A small spring-applied brake must hold an actuator's screw through a toothed friction disc. This part carries the disc on the screw.

All positions run from the shoulder where the screw's tail begins:
- Tail: 6 mm, with a flat 1 mm deep and 8 mm long, centred at 6 mm.
- Disc: 2.5 mm thick, from 15.1 to 17.6 mm. It must slide freely endwise. Its internal teeth are module 0.8, 18 teeth, 20 degrees.
- The brake's magnet and armature surround the part with a 17.5 mm bore.
- A coupling starts at 22.9 mm.
- Brake torque 0.5 N m, in both directions.
- The part goes on from the free end of the tail and must come off again for service.
- Dry, indoors. 3,000 a year.

The teeth follow the disc: a tip diameter of 16 mm passes the 17.5 mm magnet bore. They run from 13.5 to 19.5 mm, which covers the disc with at least 1.5 mm to spare on each side as it slides and wears. The end still clears the coupling by 3.4 mm.

At the 14.4 mm pitch circle, 0.5 N m is only 69 N. C45 steel is chosen for tooth wear and for a sound thread more than for strength. The blank is turned and reamed from bar, the teeth are hobbed, and the part is blackened.

The body is 12 mm across, below the teeth's 12.4 mm root, so the hob runs out freely. Its 3 mm wall holds an M3 set screw at 6 mm, in the middle of the tail's flat. The screw locks the hub both ways and lets it come off. The bore is 6.02 mm for a close slip fit.

CAD program (CadQuery, mm):

```python
"""Brake hub."""

import math
import cadquery as cq

LEAD_IN, EDGE = 0.5, 0.3  # chamfers at seats and at plain edges
HUB_MODULE, HUB_TEETH, HUB_BACKLASH, HUB_D, HUB_L, HUB_TEETH_L = 0.8, 18, 0.1, 12, 19.5, 6
HUB_BORE = 6.02
HUB_SCREW = 3
HUB_SCREW_AT = 6

HUB_TIP_D = HUB_MODULE * (HUB_TEETH + 2)


def spline_outline(plane):
    """The hub's involute teeth, 20 degrees, drawn on a workplane."""
    pitch = HUB_MODULE * HUB_TEETH / 2
    pressure = math.radians(20)
    base, root, tip = pitch * math.cos(pressure), pitch - 1.25 * HUB_MODULE, pitch + HUB_MODULE

    def flank(r, middle):
        roll = math.acos(min(base / r, 1))
        half = (math.pi * HUB_MODULE / 2 - HUB_BACKLASH) / (2 * pitch) + math.tan(pressure) - pressure - math.tan(roll) + roll
        return [(r * math.cos(middle + side * half), r * math.sin(middle + side * half)) for side in (-1, 1)]

    step = 2 * math.pi / HUB_TEETH
    teeth = plane.moveTo(*flank(root, 0)[0])
    for k in range(HUB_TEETH):
        middle = k * step
        rising, falling = zip(*(flank(r, middle) for r in (root, base, (base + tip) / 2, tip)))
        teeth = (
            teeth.lineTo(*rising[1])
            .threePointArc(rising[2], rising[3])
            .threePointArc((tip * math.cos(middle), tip * math.sin(middle)), falling[3])
            .threePointArc(falling[2], falling[1])
            .lineTo(*falling[0])
            .lineTo(*flank(root, (k + 1) * step)[0])
        )
    return teeth.close()


shoulder = cq.Workplane("XY").workplane(offset=HUB_L - HUB_TEETH_L)
blank = (
    shoulder.circle(HUB_TIP_D / 2)
    .extrude(HUB_TEETH_L)
    .faces(">Z").edges().chamfer(LEAD_IN)
    .faces("<Z").edges().chamfer(EDGE)
)
teeth = spline_outline(shoulder).extrude(HUB_TEETH_L).intersect(blank)

hub = (
    cq.Workplane("XY")
    .circle(HUB_D / 2)
    .extrude(HUB_L - HUB_TEETH_L)
    .faces("<Z").edges().chamfer(EDGE)
    .union(teeth)
)

# bore, broken at both ends
hub = hub.cut(cq.Workplane("XY").circle(HUB_BORE / 2).extrude(HUB_L))
hub = (
    hub.edges("%CIRCLE")
    .filter(lambda e: abs(e.radius() - HUB_BORE / 2) < 1e-5)
    .chamfer(EDGE)
)

# set screw, through one wall
screw = cq.Workplane("YZ", origin=(0, 0, HUB_SCREW_AT)).circle(HUB_SCREW / 2).extrude(HUB_D / 2)
hub = hub.cut(screw)

result = hub
```
